The tracked robot's wheels run in pairs, one on each side of a suspension arm, and each pair turns together on one axle. We need 1,400 axles a year.

Measure from the middle of the pair. Two sealed ball bearings, 20 × 47 × 14 mm, sit in the arm's hub with their outer faces at ±36 mm. Each wheel's aluminium disc has a 20.08 mm bore from 36 to 54 mm, with 0.5 mm chamfers, and must be held on from outside. A dust cap starts at 67 mm.

The tyre's middle is at 55 mm. A road wheel on a stone may carry 4 kN alone. The same axle serves the track's idler, where hard reverse loads each wheel of the pair with 4.5 kN. Wheels are changed in the yard with hand tools, in mud and water.

Both ends do the same work, so the axle is symmetrical and can go in either way round. It is turned from C45 and zinc plated.

A 28 mm collar, 44 mm long, keeps the bearings' inner rings apart. Next to it, 20 mm seats carry first a bearing and then the wheel. Each end has an M16 × 1.5 thread. Its nut should press wheel, inner ring and collar together, so that the rings can't creep and the wheel turns with the axle.

A 24 mm collar would be too small for that. Its 1 mm chamfers would leave a face of only 22 mm, and the ring's own chamfer takes up at least as much, so the two would hardly touch. At 28 mm the collar's face reaches 26 mm, and the bearing asks for 25.6 mm.

The thread begins at 54 mm and ends at 66 mm. That takes a 2.5 mm washer and a thin self-locking nut 8 mm high, with 1.5 mm of thread beyond them, and leaves 1 mm to the cap. A 13 mm relief, 3 mm long, lies inside the wheel's bore, so the nut clamps the disc before the thread runs out.

The washer is there because the nut's face is only about 22.5 mm across, and the disc's bore opens to 21.08 mm at its chamfer. The 49 mm² between them would yield at some 13 kN, while a well tightened nut pulls about 30 kN. So a hard steel washer, 17 × 28 × 2.5 mm and 300 HV, goes under each nut. It spreads the pull over 267 mm² of the disc, which makes 112 MPa.

Without a hold for a tool, the axle could turn along with the self-locking nut. So each end has an 8 mm hexagon socket, 8 mm deep, for a key that reaches through the ring spanner.

With 4.5 kN on a wheel, 26 mm outside the bearing's middle, the 20 mm seat bends with 4,500 × 26 / 785 mm³ = 149 MPa. The axle turns under this load, so the bending reverses at every turn. A sharp corner at the collar would crack soonest, so it has a 0.6 mm radius, which the ring's chamfer clears. Even then it nearly doubles the stress, to some 280 MPa, and C45 endures only about 220 MPa without end. By handbook values it lasts in the order of 100,000 turns at full load, or 50 km of hard reverse on the 160 mm idler. That is enough for short bursts, but not for steady running at 4.5 kN.

CAD program (CadQuery, mm):

```python
"""Wheel axle."""

import math
import cadquery as cq

NIP = 0.012  # mean interference of bearing rings
HUB_HALF = 36
NUT_SEAT = 54
AXLE_END = 66  # room for a 2.5 washer under the nut
COLLAR_R = 0.6  # in the corner between seat and collar; the bearing's chamfer clears it
KEY, KEY_DEPTH = 8, 8  # hexagon socket that holds the axle while its nut is turned
BORE, WIDTH, THREAD = 20, 14, 16  # bearing 6204 and the axle's thread
EDGE = 1

collar, seat, relief = HUB_HALF - WIDTH, NUT_SEAT - 3, THREAD - 3
collar_r, seat_r, relief_r, thread_r = BORE / 2 + 4, (BORE + NIP) / 2, relief / 2, THREAD / 2

# Half section from the middle of the collar to the end: (radius, z)
half = [
    (collar_r, collar - EDGE),
    (collar_r - EDGE, collar),
    (seat_r, collar),
    (seat_r, seat - EDGE),
    (seat_r - EDGE, seat),
    (relief_r, seat),
    (relief_r, NUT_SEAT),
    (thread_r, NUT_SEAT),
    (thread_r, AXLE_END - EDGE),
    (thread_r - EDGE, AXLE_END),
    (0, AXLE_END),
]

shaft = (
    cq.Workplane("XZ")
    .polyline([(r, -z) for r, z in reversed(half)] + half)
    .close()
    .revolve(360, (0, 0, 0), (0, 1, 0))
)

# The two smallest circles along the collar are its corners with the seats
shaft = (
    shaft.edges("%CIRCLE")
    .edges(cq.selectors.BoxSelector((-1, -1, -collar - 0.1), (1, 1, collar + 0.1)))
    .edges(cq.selectors.RadiusNthSelector(0))
    .fillet(COLLAR_R)
)

for z in (-AXLE_END, AXLE_END - KEY_DEPTH):
    socket = (
        cq.Workplane("XY")
        .workplane(offset=z)
        .polygon(6, KEY / math.cos(math.pi / 6))
        .extrude(KEY_DEPTH)
    )
    shaft = shaft.cut(socket)

result = shaft
```
